- The user grasps this knob to lift or rock the steam regulator of a pressure cooker while it is hot.
- It sits on a steel weight. Heights are from the weight's shoulder, where the knob rests:
  - shoulder 22.5 mm across;
  - boss 18 mm across up to 8.5, then a cone to 8 mm at 11.5;
  - M4 stud up to 20.5.
- A cap screws on the stud and presses the knob down. The cap's flat rim, 31.5 mm across, lies at 20.5; its spigot, 24.9 mm across, reaches 2 mm down inside the knob.
- The knob's mass counts toward the regulator's 57 g, which sets the cooking pressure: 6 g at most, and steady from piece to piece.
- Steel at about 117 °C, steam from below.
- 200,000 a year.

Hot steel on one side and fingers on the other call for an insulator that doesn't soften. Phenolic does this, and pressing it in a closed mould keeps the mass steady, at about 4.5 g.

The knob is a sleeve, 20.5 mm high, clamped between the weight's shoulder and the cap, so it needs no thread or screw of its own. Its 18.4 mm bore fits the boss with 0.2 mm all round.

Outside, it widens from 22.5 mm at the foot to 30.5 mm at the top. Fingers hook under the flare, where they can pull straight up without squeezing hard.

Above the boss the inside opens out in a cone. That keeps the wall at about 1.8 to 2.5 mm, saves mass, and leaves an air space round the hot stud. The widening hollow also releases from its core. The mould parts at the top rim, where the cap hides the line.

The part in CadQuery (millimetres):

```python
"""Knob."""

import cadquery as cq

WEIGHT_BOSS_D = 18
KNOB_H = 20.5
KNOB_D = 30.5
KNOB_FOOT_D = 22.5

bore = WEIGHT_BOSS_D / 2 + 0.2
foot = (KNOB_FOOT_D / 2, 0)
waist = (KNOB_FOOT_D / 2 + 0.4, 8.5)

section = (
    cq.Sketch()
    .polygon([
        (bore, 0),
        foot,
        waist,
        (KNOB_D / 2, KNOB_H),
        (KNOB_D / 2 - 2.5, KNOB_H),
        (KNOB_D / 2 - 2.6, KNOB_H - 2.5),
        (bore + 0.2, 9.5),
        (bore, 0),
    ])
    .vertices(cq.selectors.NearestToPointSelector((*foot, 0)))
    .fillet(0.6)
    .reset()
    .vertices(cq.selectors.NearestToPointSelector((*waist, 0)))
    .fillet(15)
    .reset()
)

result = cq.Workplane("XZ").placeSketch(section).revolve(360, (0, 0, 0), (0, 1, 0))
```
